The underside of a glue tank needs lagging. The tank runs at up to 200 °C inside a closed cabinet with wiring below it.

Measure x from the plane of the tank's pump-side wall. The flat underside is about 176 mm long in x, from x = 2 to x = 178, and 196 mm wide, and the lagging on the two sides that run along x hangs 200 mm apart. A row of four small set screws, which hold the heaters and a sensor, enters from below at x = 175. A key must reach them without disturbing the lagging. There is ample height underneath. Nothing may char, drip or come loose with the heat. Quantity: 100 a year.

This is a flat piece that must stand 200 °C for years, so I choose aramid felt, good to 250 °C, held with silicone adhesive. No screw then carries heat through it.

At 12 mm thick, and taking 0.05 W/m K for the felt, it passes 0.05 × 0.0336 m² × 160 K / 0.012 m = 22 W.

The width is 200 mm, so it also closes the 2 mm gap between the tank and the lagging on each side. Its length is 168 mm. That stops 7 mm short of the set screws' centres, so a key goes straight in and the felt needs no holes. A plain rectangle is cut in one stroke on a steel-rule die, which is cheap enough for 100 a year and leaves clean edges.

The model, in build123d:

```python
"""Floor insulation, in the cabinet's frame: the brief's x = 0 is x = 245 here, and the tank's underside is at z = 222."""

from types import SimpleNamespace as Sizes
from build123d import *

TANK = Sizes(x=(245, 425), y=(75, 275), z=(222, 440), parting=300, wall=8, corner=15, floor=(235, 246), pad=233, lugs=(266, 404), lug_out=22, fins=(-12, 10, 32, 54, 76), heater_z=230)  # 5 litres
INSULATION = 12


def block(xs, ys, zs, mode=Mode.ADD, plane=Plane.XY):
    with Locations(plane.location * Pos(min(xs), min(ys), min(zs))):
        Box(*(abs(b - a) for a, b in (xs, ys, zs)), align=Align.MIN, mode=mode)


def felt_panel(xs, ys, zs, *openings):
    """A panel of insulation; openings are boxes like the panel's own."""
    with BuildPart() as panel:
        block(xs, ys, zs)
        for opening in openings:
            block(*opening, Mode.SUBTRACT)
    return panel.part


result = felt_panel((TANK.x[0], TANK.x[1] - 12), TANK.y, (TANK.z[0] - INSULATION, TANK.z[0]))
```
